A robot's frame swings on its base. This pin hangs under the frame and ends the swing against a fixed lug if control fails.

Depths count from the frame's flat underside; the pin's axis is vertical, 297 mm from the swing axis.
- Frame: a socket 50 H7, 100 deep; above its floor a relief 25 across and 7 deep, then an M24 thread 34 deep.
- Lug: its flanks lie 24 to each side of its middle and reach up to 70 below the underside. The base's roof lies 97 below. Opposite the lug it has a notch, 150 wide and open outward, that goes down to 246; a drain plug in the notch's back wall stands 33 from the pin's axis, 100 to 125 down.
- The frame must swing 170° each way from opposite the lug without contact.
- Drive's peak torque: 14,700 N m, to be borne without yielding.
- Overrun: 10.7 kJ, once; the pin is then replaced from below.
- Oil mist and spray. 400 a year.

The pin has to be strong against the drive and soft against a runaway, so it is a bar of tough 42CrMo4 that yields in bending.

At peak torque the lug pushes with 14,700 / 0.293 = 50 kN, about 78 mm below the frame. That puts some 320 MPa in the 50 mm root. In an overrun the root turns plastic at about 50³/6 × 800 MPa = 16,700 N m. Bending through 37° then absorbs 10.8 kJ.

The shank fills the socket, which takes the blow; the M24 stud only keeps the pin in. Below the frame it tapers to 48 mm, which leaves 3.6 mm to the lug at 170°. It ends 90 mm down, overlapping the lug's flank by 20 and clearing the roof by 7.

It is turned in one piece, with an 8 mm cross hole near the tip for a bar to unscrew it, and painted. It is 226 mm long and goes in and out only opposite the lug, where the notch leaves 20 beneath it. Bent by 37°, it stands out 73 mm to one side and strikes the drain plug before its thread is free; its end is then first sawn off 40 mm below the frame, and the stump turned out with a pipe wrench.

The model, in CadQuery:

```python
"""Stop pin. z = 0 is the frame's underside, and z runs down to the pin's tip."""

import cadquery as cq

STOP_SOCKET = (50, 100)
PIN_SHANK, PIN_STUD = STOP_SOCKET[0] / 2 - 0.02, -STOP_SOCKET[1] - 36
STOP_PIN = [
    (0, PIN_STUD),
    (12 - 2, PIN_STUD),
    (12, PIN_STUD + 2),
    (12, -STOP_SOCKET[1]),
    (PIN_SHANK - 1, -STOP_SOCKET[1]),
    (PIN_SHANK, -STOP_SOCKET[1] + 1),
    (PIN_SHANK, 4),
    (24, 16),
    (24, 90 - 3),
    (24 - 3, 90),
    (0, 90),
]

pin = cq.Workplane("XZ").polyline(STOP_PIN).close().revolve(360, (0, 0), (0, 1))

# Tommy hole
tommy_hole = cq.Workplane("YZ", origin=(0, 0, 78)).circle(8 / 2).extrude(30, both=True)

result = pin.cut(tommy_hole)
```
